- Passes a lifting deck's weight to a cam follower on a swinging arm. Four a robot, 120 a year.
- Follower: 40 mm diameter, 20 mm wide. While the deck rises 80 mm, it rolls about 8 mm along the track, from 4.4 mm on one side of the middle to 4 mm on the other at half stroke, and back.
- Above: a cross tube of the deck, 63.5 mm wide, its flat underside 40.1 mm over the follower's centre. The track is welded to it.
- Below: a separate bar closes the track once the follower is in, so that the deck can't lift off. It is held by two M6 screws, 74 mm apart.
- Load: up to 4 kN downward on the follower, with the proof load unevenly placed.
- The follower must run without noticeable slack.

This is a gate of 15.88 mm S355: a lintel on two legs, open at the bottom so that the deck can be lowered over its followers. The plate is narrower than the 20 mm roller, which therefore bears across its full thickness.

The opening is 56 mm wide. At the end of its travel the follower still has 3.6 mm beside it, and the 8 mm corners stay off its path. The lintel is 20.1 mm deep: 4 kN in the middle of 56 mm gives 56 N m, over 1,071 mm³, or 52 MPa even without help from the tube.

Each leg is 18 mm wide and takes an M6 thread, 13 mm deep, in its end. With the closing bar on, the follower has about 0.6 mm of play. The deck's weight keeps the lintel on the follower, so this play opens only when something lifts the deck. Chamfers narrow the top to 60 mm, inside the tube's width.

The laser leaves stock on the lintel's running face, which is then milled.

CAD program (build123d, mm):

```python
"""Track."""

from functools import cache
from build123d import *

T5 = 4.76
T16 = 15.88
PITCH = {3: 0.5, 4: 0.7, 5: 0.8, 6: 1, 8: 1.25, 10: 1.5, 12: 1.75}
UP = (0, 0, 1)
BACK = (1, 0, 0)
LEFT = (0, -1, 0)
RIGHT = (0, 1, 0)
SIDES = (-1, 1)
DECK_Z = 203
DECK_UNDER = DECK_Z - T5
CROSS_H = 38.1
CROSS_Z = DECK_UNDER - CROSS_H
STROKE = 80
SHAFT_Z = 160
FOLLOWER_D, FOLLOWER_Z = 40, SHAFT_Z - STROKE / 2
TRACK_L = 92
TRACK_SLOT = 56
KEEPER_SCREW = 37
TRACK_R = 8
TRACK_TOP, KEEPER_TOP = FOLLOWER_Z + FOLLOWER_D / 2 + 0.02, FOLLOWER_Z - FOLLOWER_D / 2 - 0.6


def at(x, y, z, up=UP, along=None):
    """A place whose own z points along up, and whose own x along along."""
    return Location(Plane((x, y, z), x_dir=along or (RIGHT if abs(up[0]) > 0 and up[1] == 0 else BACK), z_dir=up))


def outline(points, radius=0):
    """A polygon with rounded corners."""
    with BuildSketch() as sketch:
        area = sum(a[0] * b[1] - a[1] * b[0] for a, b in zip(points, points[1:] + points[:1]))
        Polygon(*(points if area > 0 else points[::-1]), align=None)
        if radius:
            fillet(sketch.vertices(), radius)
    return sketch.sketch


def stepped(start, *steps, place=Location(), mode=Mode.ADD):
    """Revolves steps of (diameter, length) or (diameter, length, end diameter) about the z axis of place."""
    points, z = [(0, start)], start
    for d, length, *end in steps:
        points += [(d / 2, z), ((end[0] if end else d) / 2, z + length)]
        z += length
    points = [p for p, q in zip(points + [(0, z)], [None] + points) if p != q]
    add(revolve(place * (Plane.XZ * outline(points)), Axis(place), mode=Mode.PRIVATE), mode=mode)


def bore(start, *steps, place=Location()):
    stepped(start, *steps, place=place, mode=Mode.SUBTRACT)


def tapped(d, depth, places):
    """Blind threads, with the tap drill's run-out and point."""
    core, run_out = round(d - PITCH[d], 1), 3 * PITCH[d]
    for place in places:
        bore(-depth - run_out - 0.3 * core, (0, 0.3 * core, core), (core, run_out), (d, depth), place=place)


@cache
def make_track():
    """The cam follower runs under its lintel. y points up from the ends of the legs; the follower's centre lies at y = 20.6."""
    with BuildPart() as track:
        with BuildSketch() as side:
            Rectangle(TRACK_L, CROSS_Z - KEEPER_TOP, align=(Align.CENTER, Align.MIN))
            chamfer(side.vertices().group_by(Axis.Y)[-1], 16)
            RectangleRounded(TRACK_SLOT, 2 * (TRACK_TOP - KEEPER_TOP), TRACK_R, mode=Mode.SUBTRACT)
        extrude(amount=T16)
        tapped(6, 13, [at(s * KEEPER_SCREW, 0, T16 / 2, LEFT) for s in SIDES])
    return track.part


result = make_track()
```
